The battery of a research prosthesis rides on the front of its shank and needs a holder.

- Pack with its foam pad: 21 deep, 50 wide, 65 high, front upright corners of 5 mm radius, 140 g.
- Shank: front face 56 wide, flat over the middle 50 as its upright edges are rounded 3 mm, with M3 threads on the centreline 40 mm above and below the pack's middle.
- Supply leads, two of 2 mm side by side, leave downward 15 mm from the face and 17 mm to the wearer's left. The charging lead, 3.2 mm, leaves to the left, 11 mm from the face and 24 mm above the middle. Both carry fitted plugs too large to thread through a small hole.
- The pack comes off often, as oil plugs lie behind it.
- Knocks from furniture; indoors. 10 a year.

The plugs are already on the leads, so closed holes will not do. I let each lead lie in a slot that runs to the open back: the pack goes in from behind with its plugs on, and the shank's face closes the box.

Printed PA12 suits ten a year without a mould, and it gives under a knock where a brittle plastic would crack. Walls are 2 mm, with 0.3 mm of play round the pack's sides; in depth the foam takes up the tolerance. Outside corners of 7 mm follow the pack's 5 mm ones, so the wall stays even, and the top and bottom edges are rounded 2.5 mm.

An ear above and below, 12 mm wide and 2.5 thick, takes one M3 screw each. Two screws are all that comes out to reach the oil plugs.

CAD program (CadQuery, mm):

```python
"""Battery holder. The supply pair and the charging lead lie in slots that are open to its back, so that the pack goes in with its plugs on."""

import cadquery as cq

PACK = (21, 50, 65)
PACK_WALL = 2
PACK_EAR = (2.5, 12, 10)
PACK_SCREW_Z = 40
SIDES = (-1, 1)  # below, above

# mouth, direction, diameter
SUPPLY_HOLE = ((15, 17, -PACK[2] / 2), (0, 0, -1), 6)
CHARGING_HOLE = ((11, PACK[1] / 2, 24), (0, 1, 0), 4)


def pack_room(play):
    return (
        cq.Workplane("XY")
        .box(PACK[0], PACK[1] + 2 * play, PACK[2] + 2 * play, centered=(False, True, True))
        .edges(">X and |Z")
        .fillet(5)
    )


depth, width, height = PACK[0] + PACK_WALL, PACK[1] + 2 * PACK_WALL + 0.6, PACK[2] + 2 * PACK_WALL + 0.6
from_back = (False, True, True)

holder = (
    cq.Workplane("XY")
    .box(depth, width, height, centered=from_back)
    .edges(">X and |Z")
    .fillet(7)
    .faces("<Z or >Z")
    .edges("not <X")
    .fillet(2.5)
    .cut(pack_room(0.3))
)

ears = (
    cq.Workplane("YZ")
    .slot2D(height + 2 * PACK_EAR[2], PACK_EAR[1], 90)
    .pushPoints([(0, side * PACK_SCREW_Z) for side in SIDES])
    .circle(3.4 / 2)
    .extrude(PACK_EAR[0])
    .cut(cq.Workplane("XY").box(PACK_EAR[0], width, height - PACK_WALL, centered=from_back))
)
holder = holder.union(ears)

for at, along, d in (SUPPLY_HOLE, CHARGING_HOLE):
    slot = (
        cq.Workplane(cq.Plane(at, (1, 0, 0), along))
        .circle(d / 2)
        .extrude(2 * PACK_WALL)
        .union(
            cq.Workplane(cq.Plane(at, (1, 0, 0), along))
            .center(-depth / 2, 0)
            .rect(depth, d - 0.5)
            .extrude(2 * PACK_WALL)
        )
    )
    holder = holder.cut(slot)

result = holder
```
